In the starboard hull of a survey catamaran, one piece is to hold the drive line and the battery above it. Datum: x starboard, y forward of the transom, z up from the deck joint.

The shaft line starts at x 59, y 46, z -34.5 and rises 3° forward. A 6 mm tube runs along it for 161 mm. The motor's face is at 205 mm. Its bracket has a flat foot, 30 mm wide, 12 mm below the axis, from 185 to 205 mm, with two M3 screws at 192 mm, 9 mm to each side.

The pack is 34 x 24 mm and 103 to 108 long, 170 g, centred on x 61. Its underside is at z -19 and its forward end at y 211. Straps, 12 mm wide, go round at y 133 and 181. It leaves by rising 12 mm, then moving forward.

The hull's floor is at z -46.7 at x 38 and rises 9° outboard. Loads: 10 N astern along the tube, 0.105 N m from the motor. Damp, salty. Three a year.

Tube and motor must line up, so one piece carries both. Powder-printed PA12 lets its underside follow the sloping floor, with a 0.2 mm glue line.

Two rails, 5 mm wide, give the glue its area and join three ribs, each 2 mm thick. The ribs are bored to 6.3 mm for the tube, which is bonded in and so passes on the 10 N. They stand at y 108, 158 and 196, clear of both straps, and carry the battery's tray.

The tray is 1.6 mm thick, with 111 mm between its lips. A foam pad aft takes up the difference between packs. The aft lip is 14 mm high to back the pad. The forward one is only 4 mm, so the pack clears it when lifted.

Ahead, a solid pad 18 mm long lies 12 mm under the shaft's axis and parallel to it. Threaded inserts there take the bracket's screws. The motor's torque adds only 105 / 18 = 6 N to each.

CAD program (CadQuery, mm):

```python
"""Starboard bed. Bonded to the sponson's floor: two rails, three ribs that carry the stuffing tube and the battery tray, and the motor's pad."""

import math
import cadquery as cq

WALL = 1.3
BEDDING = 0.2
LENGTH = 720
LINES = [  # y, half beam, deck height, keel depth
    (-6, 59, 11, 48), (0, 64, 12, 48), (18, 77, 14, 48), (38, 87, 16, 48), (62, 94, 19, 48), (100, 98.5, 23.5, 48),
    (160, 100, 29.5, 48), (250, 100, 34, 48), (330, 99, 34, 48), (400, 97.5, 31, 47), (490, 94.5, 27, 42),
    (585, 89.5, 21.5, 32), (635, 85, 18.5, 24), (670, 77, 16, 17), (700, 65, 13, 11), (LENGTH, 54, 10, 7)]
DEADRISE = 9
TUNNEL_HALF = 38
ROOF, STEP_Y = 18, 45  # tunnel roof under the seam, and where the sponsons end
PROP_X, SHAFT_DEEP, SHAFT_ANGLE = 59, 34.5, 3
END_FLOAT = 0.1
THRUST_T = 1
MOTOR_Z = 205
MOUNT_W = 30
MOUNT_DROP = 12
MOUNT_FOOT = 20
MOUNT_SCREW = (9, 13)
COUPLING_Z = 177.5
STUFFING_Z = COUPLING_Z - THRUST_T - END_FLOAT
STUFFING_L = 20
STUFFING_SOCKET = 5
TUBE_D = 6
TUBE_Z = (-10, STUFFING_Z - STUFFING_L + STUFFING_SOCKET)
PACK, PACK_X, PACK_Y, TRAY_Z = (34, 105, 24), 61, 106, -19
TRAY_L = 111
TRAY_LIPS = (14, 4)
TRAY_Y = (PACK_Y + PACK[1] - TRAY_L, PACK_Y + PACK[1])
RIB_Y = (108, 158, 196)
SIDES = (-1, 1)


def tan(degrees):
    return math.tan(math.radians(degrees))


def polar(radius, degrees):
    return radius * math.cos(math.radians(degrees)), radius * math.sin(math.radians(degrees))


def bilge_z(x):
    """What is bedded on the floor of a sponson's aft half stands at this height."""
    return WALL + BEDDING - LINES[0][3] + (x - TUNNEL_HALF) * tan(DEADRISE)


def shaft_plane(side):
    """Where a drive line leaves its sponson: z forward along the shaft, y up."""
    return cq.Plane((side * PROP_X, STEP_Y + (SHAFT_DEEP - ROOF) * tan(SHAFT_ANGLE), -SHAFT_DEEP), (-1, 0, 0), (0, *polar(1, SHAFT_ANGLE)))


shaft, inboard, outboard = shaft_plane(1), PROP_X - MOUNT_W / 2 + 1, PROP_X + MOUNT_W / 2

rails = cq.Workplane("XZ", origin=(0, RIB_Y[0], 0))
for x in (inboard, outboard - 5):
    rails = rails.polyline([(x, -50), (x + 5, -50), (x + 5, bilge_z(x + 5) + 2.2), (x, bilge_z(x) + 2.2)]).close()
rails = rails.extrude(RIB_Y[0] - 236)

ribs = (
    cq.Workplane("XY", origin=(0, 0, TRAY_Z - 1))
    .pushPoints([((inboard + outboard) / 2, y) for y in RIB_Y])
    .rect(outboard - inboard, 2)
    .extrude(-30)
)

tray = cq.Workplane("XY", origin=(PACK_X, sum(TRAY_Y) / 2, TRAY_Z)).rect(PACK[0], TRAY_L + 4).extrude(-1.6)
for y, side, high in zip(TRAY_Y, SIDES, TRAY_LIPS):
    tray = tray.union(cq.Workplane("XY", origin=(PACK_X, y + side, TRAY_Z)).rect(PACK[0], 2).extrude(high))

pad = (
    cq.Workplane(shaft)
    .transformed(offset=(0, -MOUNT_DROP - 12 / 2, MOTOR_Z - MOUNT_FOOT / 2 - 1))
    .box(MOUNT_W - 1, 12, MOUNT_FOOT - 2)
)
screws = (
    cq.Workplane(shaft)
    .transformed(rotate=(90, 0, 0), offset=(0, -MOUNT_DROP, MOTOR_Z - MOUNT_SCREW[1]))
    .pushPoints([(side * MOUNT_SCREW[0], 0) for side in SIDES])
    .circle(2)
    .extrude(15, both=True)
)
tube = cq.Workplane(shaft).circle(TUBE_D / 2 + 0.15).extrude(TUBE_Z[1])

# everything under the sponson's floor
below = (
    cq.Workplane("XZ")
    .polyline([(30, -80), (90, -80), (90, bilge_z(90)), (30, bilge_z(30))])
    .close()
    .extrude(-300)
)

result = rails.union(ribs).union(tray).union(pad).cut(screws).cut(tube).cut(below)
```
